Food and drinks ride in the upper bay of a hotel delivery robot, which a thin upright divider splits into two halves. Each half needs a loose tray.
- It must keep a spilt 750 ml drink while the robot stands level, and stop plates and bottles from sliding.
- The bay's floor rises 0.6 degrees toward the back.
- Room in one half, from the bay's centre: divider face at 1.25 mm, side wall at 178 mm, with a corner radius of 6 to 10 mm along the floor.
- From the back wall the floor runs 384 mm forward. Beyond 128 mm from the centre, its front edge slants back by 62 mm in the next 72 mm. Ahead of the middle of this slant, 20 mm stay free when the door is shut.
- About 30 mm ahead of the floor, the divider's front edge widens to an upright flange that reaches 10 mm from the bay's centre.
- Staff lift the tray out through the front and wash it.
- One shape should serve both halves. 6,000 a year.

The tray has to grip plates, survive washing and flex on its way out, so I mould it in TPE. A hard tray would need a separate mat.

It is 166 x 372 mm at the base, with a 2 mm wall and a 20 mm rim. Inside, about 59,800 mm² at an 18 mm depth would hold 1.08 litres. The sloping floor takes 3.9 mm off the depth at one end, about 1.9 mm on average, which leaves about 0.96 litre for the 750 ml drink.

The front corners have a 40 mm radius to follow the slanting mouth, the rear ones 10 mm. With the tray against the back wall, its rim still reaches about 6 mm past the slant, into the 20 mm that stay free there. As the plan is symmetrical, one tray fits left and right. The sides lean out by 4 degrees, so the tray leaves its mould easily, and the 3.5 mm edge underneath clears the bay's rounded corner.

CAD program (OpenSCAD, mm):

```openscad
/*
Upper drip tray, centred on the origin, with its underside at z = 0 and its front toward -Y.

In the bay, its middle lies 88.5 mm to the left or right of the bay's centre.
*/

$fn = 180;

TIERS = [0, 40];  // how far the tier's doors stand back
DRIP_HALF = 83;
DRIP_Y = [-226, 186];
DRIP_RIM = 20;
DRIP_WALL = 2;
DRAFT = 4;

tier = 1;

// A round corner of the form: r is its plan radius at z = 0, before the inset.
module drip_corner(r, inset, top) {
    fillet = 3.5 - inset;
    turn = 90 - DRAFT;
    steps = 16;
    x = r + inset * tan(DRAFT) - inset - fillet * tan(turn / 2);
    rotate_extrude()
        polygon([
            [0, inset],
            for (k = [0:steps])
                let (a = turn * k / steps)
                    [x + fillet * sin(a), inset + fillet * (1 - cos(a))],
            [r + top * tan(DRAFT) - inset, top],
            [0, top]
        ]);
}

module drip_form(tier, inset, top = DRIP_RIM) {
    plan = [[DRIP_HALF, DRIP_Y[0] + TIERS[tier], 40], [DRIP_HALF, DRIP_Y[1], 10]];
    hull()
        for (side = [-1, 1]) {
            translate([side * (plan[0][0] - plan[0][2]), plan[0][1] + plan[0][2], 0])
                drip_corner(plan[0][2], inset, top);
            translate([side * (plan[1][0] - plan[1][2]), plan[1][1] - plan[1][2], 0])
                drip_corner(plan[1][2], inset, top);
        }
}

difference() {
    drip_form(tier, 0);
    drip_form(tier, DRIP_WALL, DRIP_RIM + 1);
}
```
